The end piece closes a small ball valve and screws the whole valve into the pipework of a vacuum chamber. Measure everything from the ball's centre, along the pipe toward the chamber.

The valve's body has a flat face at 14 mm, 30 mm across, with an M25 × 1 thread running inward from it to 5 mm. A soft seat ring, 21 mm in diameter, needs its back supported at 11 ± 0.015 mm. Its front, at 7.8 mm, touches the 23 mm ball. The joint is tightened to 45 N·m, and none of that may reach the seat.

At the other end is an Rp1/2 port. A taper end enters it 12 mm, with sealant, and the assembled valve is turned in with a spanner. Air needs a 12 mm clear way. One side of the ball sees 10 mbar. Make 200 a year.

The seat's position must not depend on how hard someone pulls the spanner. So a collar, 29 mm across, lands metal to metal on the body's face at 14 mm, and the seat's recess is cut to its own depth from that shoulder. At 45 N·m the clamping force is roughly 45,000 / (0.2 × 25) = 9 kN, or 53 MPa on the collar's ring.

I turn it from brass bar, C360. Joint thread, shoulder and recess come from one chucking, which is how ± 0.015 mm is held.

The M25 × 1 thread runs from 6 to 12 mm, followed by a 2 mm undercut, so the collar can seat fully. The recess is 21 mm wide and 5 mm deep. The ring round it is only about 1.4 mm thick at the thread's root.

Behind the collar a hexagon, 24 mm across flats, takes the spanner for both joints. The R1/2 end is 16 mm long, and the bore is 14 mm.

The part in OpenSCAD (millimetres):

```openscad
// Valve tail.

$fn = 96;

PIPE_D = 20.955;
PIPE_L = 16;
PIPE_LEAD = 1.3;
TAPER = 1 / 16;
HAND_TIGHT = 8.2;
FINE_DEPTH = 0.64;
FINE_RELIEF = 2;
BORE = 14;
VALVE_IN = 14;
SEAT_D = 21;
SEAT_BACK = 11;
JOINT_D = 25;
JOINT_X = 6;
// the collar is tightened on the body's face to 45 N m
TAIL_D = 29;
TAIL_AF = 24;
TAIL_COLLAR = 15.5;
TAIL_HEX = 21;
TAIL_END = TAIL_HEX + PIPE_L;
eps = 0.01;

// Crest radius of an R1/2 thread, so far from its tip.
function taper_r(length) = (PIPE_D + (length - HAND_TIGHT) * TAPER) / 2;

// Corners of a male R1/2 end, from its shoulder to its chamfered tip.
function pipe_end(shoulder) =
    let (tip = shoulder + PIPE_L)
    [
        [taper_r(PIPE_L), shoulder],
        [taper_r(PIPE_LEAD), tip - PIPE_LEAD],
        [taper_r(PIPE_LEAD) - PIPE_LEAD, tip]
    ];

root = JOINT_D / 2 - FINE_DEPTH;

module tail() {
    difference() {
        union() {
            rotate_extrude()
                polygon(concat(
                    [
                        [0, JOINT_X],
                        [root, JOINT_X],
                        [JOINT_D / 2, JOINT_X + FINE_DEPTH],
                        [JOINT_D / 2, VALVE_IN - FINE_RELIEF],
                        [root, VALVE_IN - FINE_RELIEF],
                        [root, VALVE_IN],
                        [TAIL_D / 2, VALVE_IN],
                        [TAIL_D / 2, TAIL_COLLAR],
                        [taper_r(PIPE_L), TAIL_COLLAR]
                    ],
                    pipe_end(TAIL_HEX),
                    [[0, TAIL_END]]
                ));

            // hexagon, sunk into the collar by eps
            translate([0, 0, TAIL_COLLAR - eps])
                cylinder(r = TAIL_AF / 2 / cos(30), h = TAIL_HEX - TAIL_COLLAR + eps, $fn = 6);
        }

        // bore
        translate([0, 0, SEAT_BACK - eps])
            cylinder(d = BORE, h = TAIL_END - SEAT_BACK + 2 * eps);

        // seat pocket
        translate([0, 0, JOINT_X - eps])
            cylinder(d = SEAT_D, h = SEAT_BACK - JOINT_X + eps);
    }
}

tail();
```
